Needed: the hand-turned piece that locks the cable into a field-fitted fibre plug. Sizes in mm; x is measured back from the face of the plug's rear block, on the cable's axis.

- It screws on a split male thread: right-hand, crest 4.9, root 4.0, pitch 1, crest 0.35 wide with 7° flanks, x 0 to 5. It also holds the two halves together.
- Beyond the thread stand two nylon jaws, sprung 1.2° open. Closed, they taper from 3.9 to 3.7 across, with a 30° nose that ends 3.3 across at x 12. They must be fully closed when the piece meets the block.
- A 3 mm cord leaves through it; cable pull is 29 N.
- Plugs sit side by side at 6.25 pitch, and the piece must end before x 19.
- Flame class V-0; 300,000 a year, fitted with bare fingers.

One part does three jobs here: nut, jaw closer and cable exit. It is 12.95 mm long and 6 mm across, in V-0 nylon.

The internal thread is square, 5.1 over 4.3 mm, with grooves 0.6 mm wide. That leaves about 0.1 mm of play a side on the split thread. It is 0.4 mm deep, too deep to strip off a mould core, so the boot is moulded with a plain drafted bore and the thread is cut on a lathe. This costs an operation; an unscrewing core is the alternative.

Inside, a 30° cone narrows to a 3.2 mm exit. It is placed so that the jaws reach their closed shape just as the front face meets the block.

Eight flutes give the fingers grip. They start about 6.6 mm from the mouth, beyond the thread, over which the wall thins to 0.4 mm. They follow the taper and run out at the small end.

The part in FreeCAD (millimetres):

```python
"""Boot."""

from math import radians, tan

import FreeCAD as App
import Part
from FreeCAD import Vector

PLAY = 0.1  # a side, on running fits
CATCH_X = 8.6
TIP_X = CATCH_X - 10.4
TAIL_X = 25
THREAD_D = 4.9
PITCH = 1
TURNS = 5
JAW_END = 37
JAW_TIP_D = 3.7
JAW_NOSE_D = 3.3
CONE_ANGLE = 30
BOOT_GAP, BOOT_D, BOOT_WAIST_D, BOOT_END_D = 0.25, 6, 5.85, 5.3
BOOT_L = TIP_X + 40 - TAIL_X - BOOT_GAP
FLUTES, FLUTE_START, FLUTE_R, FLUTE_DEPTH, FLUTE_PHASE = 8, 6.5, 0.65, 0.25, 13
BOOT_HOLE = 3.2
NUT_D = THREAD_D + 2 * PLAY
NUT_BORE = 4.3
NUT_GROOVE = 0.6


def turned(*outline):
    """The solid that an outline of (x, radius) sweeps about the fibre's axis."""
    points = [Vector(x, r, 0) for x, r in outline]
    face = Part.Face(Part.makePolygon(points + points[:1]))
    return face.revolve(Vector(0, 0, 0), Vector(1, 0, 0), 360)


def thread(crest_d, root_d, crest_w, flank, start):
    """A right-hand ridge, as one solid a turn."""
    crest, foot = crest_d / 2, root_d / 2 - 0.1
    foot_w = crest_w + 2 * (crest - foot) * tan(radians(flank))
    profile = Part.makePolygon([
        Vector(foot, 0, -foot_w / 2),
        Vector(crest, 0, -crest_w / 2),
        Vector(crest, 0, crest_w / 2),
        Vector(foot, 0, foot_w / 2),
        Vector(foot, 0, -foot_w / 2),
    ])
    helix = Part.Wire(Part.makeHelix(PITCH, PITCH, crest))
    turn = helix.makePipeShell([profile], True, True)
    along_x = App.Rotation(Vector(0, 1, 1), Vector(0, -1, 1), Vector(1, 0, 0), "ZXY")
    turns = []
    for k in range(-1, TURNS + 1):
        ridge = turn.copy()
        ridge.Placement = App.Placement(Vector(start + k * PITCH, 0, 0), along_x)
        turns.append(ridge)
    return turns


threaded = True

# The cone that closes the jaws as the boot comes home
cone = [(JAW_END - TAIL_X + (JAW_NOSE_D - d) / 2 / tan(radians(CONE_ANGLE)), d / 2) for d in (BOOT_HOLE, JAW_TIP_D + 0.35)]
boot = turned(
    (0, NUT_D / 2 + 0.05), (0, BOOT_D / 2 - 0.15), (0.15, BOOT_D / 2), (FLUTE_START, BOOT_WAIST_D / 2), (BOOT_L, BOOT_END_D / 2),
    (BOOT_L, BOOT_HOLE / 2 + 0.2), (BOOT_L - 0.3, BOOT_HOLE / 2), *cone, (0.5, NUT_BORE / 2),
)
end_face = max(boot.Faces, key=lambda f: f.CenterOfMass.x)
boot = boot.makeFillet(0.25, [max(end_face.Edges, key=lambda e: e.Length)])
if threaded:
    for groove in thread(NUT_D, NUT_BORE - 0.1, NUT_GROOVE, 0, -BOOT_GAP):
        boot = boot.cut(groove)

# Flutes follow the taper
start = Vector(FLUTE_START + FLUTE_R, 0, BOOT_WAIST_D / 2 + FLUTE_R - FLUTE_DEPTH)
taper = Vector(BOOT_L - FLUTE_START, 0, (BOOT_END_D - BOOT_WAIST_D) / 2)
flute = Part.makeCylinder(FLUTE_R, BOOT_L, start, taper).fuse(Part.makeSphere(FLUTE_R, start, taper))
for k in range(FLUTES):
    boot = boot.cut(flute.rotated(Vector(0, 0, 0), Vector(1, 0, 0), FLUTE_PHASE + k * 360 / FLUTES))

result = boot
Part.show(result)
```
